Inside a servo motor, loose leads run past a spinning brake disc. This part keeps them apart. Heights in millimetres from the face of the ring-shaped circuit board it stands on; angles about the motor's axis.
- Board: three holes of 1.7 at radius 24.5, at 0°, 150° and 240°. Soldered wire ends stand up 0.7 near the same radius.
- Disc: 44 across, up to 7.2 high, at up to 8,000 rpm. Above it the fixed brake body, also 44 across, widens to 50 from a height of 9.4.
- Phase leads, AWG 20 with PTFE insulation for 600 V, 1.5 thick and at most 1.6, rise at radius 26.9, at 30°, 60° and 90°. A pair of sensor leads, 2.2 across together, rises at radius 26.2, at 120°, out of a sleeve 3.3 across that ends at a height of 3.2.
- The housing is 60 across inside.
- Next to a winding at 135 °C; varnished together with it.
- 20,000 a year.

A closed collar is the surest fence between wire and disc. Its 46 mm bore clears the disc by 1 mm all round, and it stands 9 mm high, above the disc's top. It is moulded in PPS-GF40, which keeps its shape beside the hot winding.

The collar starts 1.2 mm above the board, so it passes over the solder joints. Three feet carry it, each with a 1.6 mm peg for the board's holes. Their uneven spacing allows only one position.

Outside the collar, at its free end, four eyes hold the leads where they rise: three of 1.8 mm and one of 2.4 mm. They are closed rings, so a lead cannot jump out before the varnish sets it. Each has a flared exit. The eyes reach radius 29, inside the housing. The collar is 1.3 mm thick at its free end, with 0.6° of draft.

The thickness over the insulation sets the three phase eyes. A lead's strand of about 1 mm and two walls of 0.25 mm make 1.5 mm, 0.1 mm more than an eye of 1.4 mm, which would not go over the leads. The 1.8 mm of `lead_eye` clears the thickest lead, 1.6 mm, by 0.2 mm and leaves about 1.2 mm of wall round it, 0.9 mm at the flare.

CAD program (CadQuery, mm):

```python
"""Lead guard. A collar round the brake's armature, with an eye outside it over each lead; it stands on three feet, clear of the solder joints."""

import math
import cadquery as cq

lead_in = 0.5
peg_h = 2.4
mould_draft = 0.6
lead_r, lead_angles = 26.9, (30, 60, 90)  # the pads of U, V and W
sensor_angle = 120
sensor_r = 26.2
guard_bore, guard_t, guard_lift, guard_h = 46, 1.3, 1.2, 9
eye_d, eye_h, lead_eye, sensor_eye = 4.2, 3.5, 1.8, 2.4  # a phase lead is up to 1.6 thick over its insulation
guard_foot_d = 2.6
guard_peg_d = 1.6
guard_peg_r = 24.5
guard_peg_angles = (0, 150, 240)


def tan(degrees):
    return math.tan(math.radians(degrees))


def polar(r, degrees):
    return (r * math.cos(math.radians(degrees)), r * math.sin(math.radians(degrees)))


lead_at, sensor_at = [polar(lead_r, a) for a in lead_angles], polar(sensor_r, sensor_angle)
guard_pegs_at = [polar(guard_peg_r, a) for a in guard_peg_angles]

r, high = guard_bore / 2, guard_h - guard_lift
eyes = [*((place, lead_eye) for place in lead_at), (sensor_at, sensor_eye)]
lean = high * tan(mould_draft)
guard = (
    cq.Workplane("XZ")
    .polyline([(r + lean, guard_lift), (r + guard_t - lean, guard_lift), (r + guard_t, guard_h), (r + 0.3, guard_h), (r, guard_h - lead_in)])
    .close()
    .revolve(360, (0, 0, 0), (0, 1, 0))
)

inside = cq.Workplane("XY").circle(r + guard_t / 2).extrude(guard_h + 1)
for (x, y), bore in eyes:
    eye = (
        cq.Workplane(cq.Plane(origin=(0.9 * x, 0.9 * y, guard_h), xDir=(x, y, 0), normal=(0, 0, 1)))
        .slot2D(0.2 * math.hypot(x, y) + eye_d, eye_d)
        .extrude(-eye_h, taper=mould_draft)
        .cut(inside)
    )
    hole = cq.Workplane("XY", origin=(x, y, guard_h)).circle(bore / 2).extrude(-eye_h)
    funnel = cq.Solid.makeCone(bore / 2, bore / 2 + 0.3, lead_in, pnt=cq.Vector(x, y, guard_h - lead_in))
    guard = guard.union(eye).cut(hole).cut(cq.Workplane(obj=funnel))

for x, y in guard_pegs_at:
    foot = cq.Solid.makeCone(guard_foot_d / 2 - guard_h * tan(mould_draft), guard_foot_d / 2, guard_h, pnt=cq.Vector(x, y, 0))
    guard = guard.union(cq.Workplane(obj=foot))
pegs = cq.Workplane("XY").pushPoints(guard_pegs_at).circle(guard_peg_d / 2).extrude(-peg_h)
guard = guard.union(pegs).faces("<Z").edges().chamfer(0.3)

result = guard
```
